- Moving plate of a short vertical lift: it carries a gripper, suction tool or swing head through 50 mm.
- Datum: centre of the guide block's face. X runs sideways, Y forward, Z up.
- Guide block: 27 wide, 45 high, with four M3 threads 3.5 deep on 20 x 20.
- Tools sit in front, on two M4 screws at X 8 and -8, Z 0.
- A cylinder's coupling comes from above at X 0, Y 6, with an M5 stud 8 long, and seats at Z 26.
- Upper end stop: meets the plate at X 25, Y 6, Z 26.
- Lower end stop: points up at X 41, Y 6. The two stops' tips are 60 apart in height, and the lower one's holder fills X 32 to 50 below its tip.
- Force upward 86 N at 5 bar, 103 N at 6 bar; downward, on the full 16 mm bore, 96 N and 115 N; speed 200 mm/s.
- 36 a year.

The plate has to pass beside the lower stop's holder and still land on the stop. So the body is 60 wide, which leaves 2 mm to the holder, and only an ear at the top reaches out to X 49, over the stop at 41.

Stops 60 apart and a travel of 50 leave 10 mm between the two contact faces, and that is the ear's height. At 115 N and 11 mm from the body, the 12 x 10 section sees about 6 MPa. A 6.5 mm radius in the corner suits the milling cutter.

I mill it from 6061, since it moves, and make it 12 thick. That gives the M4 tool threads their full depth, lets the M5 thread sit in the middle of the top edge, and leaves room to sink the M3 heads 3.1 mm, below the tool's face. The body is 52 high, so it covers the 45 mm block.

The part in FreeCAD (millimetres):

```python
"""Slide. Y 0 is the front face, where the tool sits; the brief's datum, on the guide block's face, is at Y -12. BACK is the brief's forward."""

import FreeCAD as App
import Part
from FreeCAD import Vector

UP = Vector(0, 0, 1)
BACK = Vector(0, 1, 0)


def grid(xs, ys, zs):
    return [Vector(x, y, z) for x in xs for y in ys for z in zs]


def pair(half, middle=0):
    return middle - half, middle + half


PITCH = {3: 0.5, 4: 0.7, 5: 0.8, 6: 1, 8: 1.25, 10: 1.5, 12: 1.75, 16: 2, 20: 2.5}
CLEARANCE = {3: 3.4, 4: 4.5, 5: 5.5, 6: 6.6, 8: 9, 10: 11, 12: 13.5}
COUNTERBORE = {3: 6.5, 4: 8, 5: 10, 6: 11, 8: 15, 10: 18, 12: 20}
PLATE_T = 12
BLOCK_HOLE = 10
BLOCK_SINK = 3.1
SLIDE_W = 60
SLIDE_H = 52
SLIDE_EAR = (49, 10)
TOOL_SCREWS = grid(pair(8), [0], [0])


def block(xs, ys, zs):
    return Part.makeBox(xs[1] - xs[0], ys[1] - ys[0], zs[1] - zs[0], Vector(xs[0], ys[0], zs[0]))


def bore(shape, points, way, d, depth):
    """A round hole into the face that looks along way."""
    return shape.cut([Part.makeCylinder(d / 2, depth, p, way * -1) for p in points])


def stepped(shape, points, way, d, depth, head):
    shape = bore(shape, points, way, d, depth)
    return bore(shape, points, way, *head)


def for_block_screws(shape, points, way, depth):
    return stepped(shape, points, way, CLEARANCE[3], depth, (COUNTERBORE[3], BLOCK_SINK))


def tapped(shape, points, way, size, depth, through=False):
    """Threaded to depth; a blind hole is drilled three pitches deeper."""
    pitch = PITCH[size]
    shape = bore(shape, points, way, size, depth)
    if not through:
        shape = bore(shape, points, way, size - pitch, depth + 3 * pitch)
    return shape


BLOCK_SCREWS = grid(pair(BLOCK_HOLE), [0], pair(BLOCK_HOLE))

part = block(pair(SLIDE_W / 2), (-PLATE_T, 0), pair(SLIDE_H / 2))
ear = block((0, SLIDE_EAR[0]), (-PLATE_T, 0), (SLIDE_H / 2 - SLIDE_EAR[1], SLIDE_H / 2))  # lands on the lower shock absorber
part = part.fuse(ear).removeSplitter()
corner = Vector(SLIDE_W / 2, -PLATE_T / 2, SLIDE_H / 2 - SLIDE_EAR[1])
part = part.makeFillet(6.5, [e for e in part.Edges if e.CenterOfMass.distanceToPoint(corner) < 0.001])
part = for_block_screws(part, BLOCK_SCREWS, BACK, PLATE_T)
part = tapped(part, TOOL_SCREWS, BACK, 4, PLATE_T, through=True)
part = tapped(part, [Vector(0, -PLATE_T / 2, SLIDE_H / 2)], UP, 5, 10)

result = part
Part.show(result)
```
